Above the front bumper of a delivery robot, a castor swings partly through a notch in the body shell. We want a cover on the left that closes this notch and leads the eye from shell to bumper. It carries nothing but knocks, in sun and rain.

Datum: the body's middle, x to the right, y forward, heights from 94 mm above ground, which is your underside. The shell's outer faces lie at x = −250 and y = 250, with a 70 mm corner. Its notch spans x = −176 to −44 and reaches 31 mm up. The bumper starts at y = 15; its metal back ends 1 mm below you. Its rubber face is at x = −288 and y = 334; stay at least 10 mm inside it. A cover on the right meets yours at x = 0.

The castor swivels about x = −110, y = 210. Keep free a radius of 75 mm at the underside, narrowing to 45 mm at 25 mm up.

Sixty a year.

This is a curved cover with a hollow underneath, and 60 a year do not pay for a mould. I print it in PETG on its flat underside, with supports in the hollow, then paint it and bond it to the shell.

The height is 34 mm. That covers the 31 mm notch and leaves a 3 mm skin over the castor's pocket. The pocket is a cone, 86 mm in radius at the bottom and 54 mm at the top, which clears the swinging wheel at every height.

At the side the ledge stands 20 mm out. At the front it reaches y = 304, so the rubber stays the first thing to touch. The section starts with a 5 mm upright nose and curves up to a flat top that is still 3 mm wide at the side, because a feather edge would print badly and chip.

A gap of 0.2 mm to the shell holds the adhesive. The rear end is rounded off, and the inner end stops 0.2 mm short of the middle.

The part in OpenSCAD (millimetres):

```openscad
// Left ledge.

$fn = 192;

WIDTH = 500;
CORNER = 70;
HALF = WIDTH / 2;
PLAY = 0.2;
BUMPER_START = 15;
LEDGE_OUT = 20;
LEDGE_H = 34;
LEDGE_NOSE = 5;
BOND = 0.2;
LEDGE_PLAN = [HALF + BOND, 284, 98];  // side, front and corner radius of the line its section is swept along; the flat top ends LEDGE_LIP outside it
LEDGE_POCKET = [86, 54, 31];  // over a front castor: radius below, radius above, height
LEDGE_LIP = 3;  // in place of a feather edge
ROCKER_X = 110;
SWIVEL_Y = 210;
ARC_STEPS = 12;
eps = 0.01;

function turn(v, a) = [v.x * cos(a) - v.y * sin(a), v.x * sin(a) + v.y * cos(a)];

// The angle an arc turns through from a to b, leaving a along the unit vector t.
function bend(a, b, t) = 2 * atan2(cross(t, b - a), t * (b - a));

// The points of that arc between its ends.
function tangent_arc(a, b, t) =
    let (
        d = b - a,
        n = [-t.y, t.x],
        c = a + n * (d * d) / (2 * (d * n))
    )
    [for (i = [1 : ARC_STEPS - 1]) c + turn(a - c, bend(a, b, t) * i / ARC_STEPS)];

// The body's plan, set in from its outer faces.
module outline(inset = 0) {
    offset(r = CORNER - inset)
        square(WIDTH - 2 * CORNER, center = true);
}

// The flare, standing out from a core that reaches inward to x = 0.
module section(core = 0) {
    tip = [core + LEDGE_OUT, LEDGE_NOSE];
    crown = [core + 0.6 * LEDGE_OUT, 0.55 * LEDGE_H];
    lip = [core + LEDGE_LIP, LEDGE_H];
    up = [0, 1];
    polygon(concat(
        [[0, LEDGE_H], [0, 0], [core + LEDGE_OUT, 0], tip],
        tangent_arc(tip, crown, up),
        [crown],
        tangent_arc(crown, lip, turn(up, bend(tip, crown, up))),
        [lip]
    ));
}

// Flares from the shell out over the bumper.
module right_ledge() {
    start = BUMPER_START + LEDGE_OUT;
    side = LEDGE_PLAN[0];
    radius = LEDGE_PLAN[2];
    corner_x = side - radius;
    corner_y = LEDGE_PLAN[1] - radius;
    slope = (LEDGE_POCKET[0] - LEDGE_POCKET[1]) / LEDGE_POCKET[2];

    difference() {
        union() {
            // along the side
            translate([corner_x, corner_y, 0])
                rotate([90, 0, 0])
                    linear_extrude(height = corner_y - start)
                        section(radius);
            // round the corner
            translate([corner_x, corner_y, 0])
                rotate_extrude()
                    section(radius);
            // across the front
            translate([PLAY, corner_y, 0])
                rotate([90, 0, 90])
                    linear_extrude(height = corner_x - PLAY)
                        section(radius);
            // rounded rear end
            translate([side, start, 0])
                rotate_extrude($fn = 96)
                    section();
        }
        translate([0, 0, -eps])
            linear_extrude(height = LEDGE_H + 2 * eps)
                outline(-BOND);
        translate([ROCKER_X, SWIVEL_Y, -eps])
            cylinder(
                r1 = LEDGE_POCKET[0] + eps * slope,
                r2 = LEDGE_POCKET[1],
                h = LEDGE_POCKET[2] + eps
            );
    }
}

mirror([1, 0, 0])
    right_ledge();
```
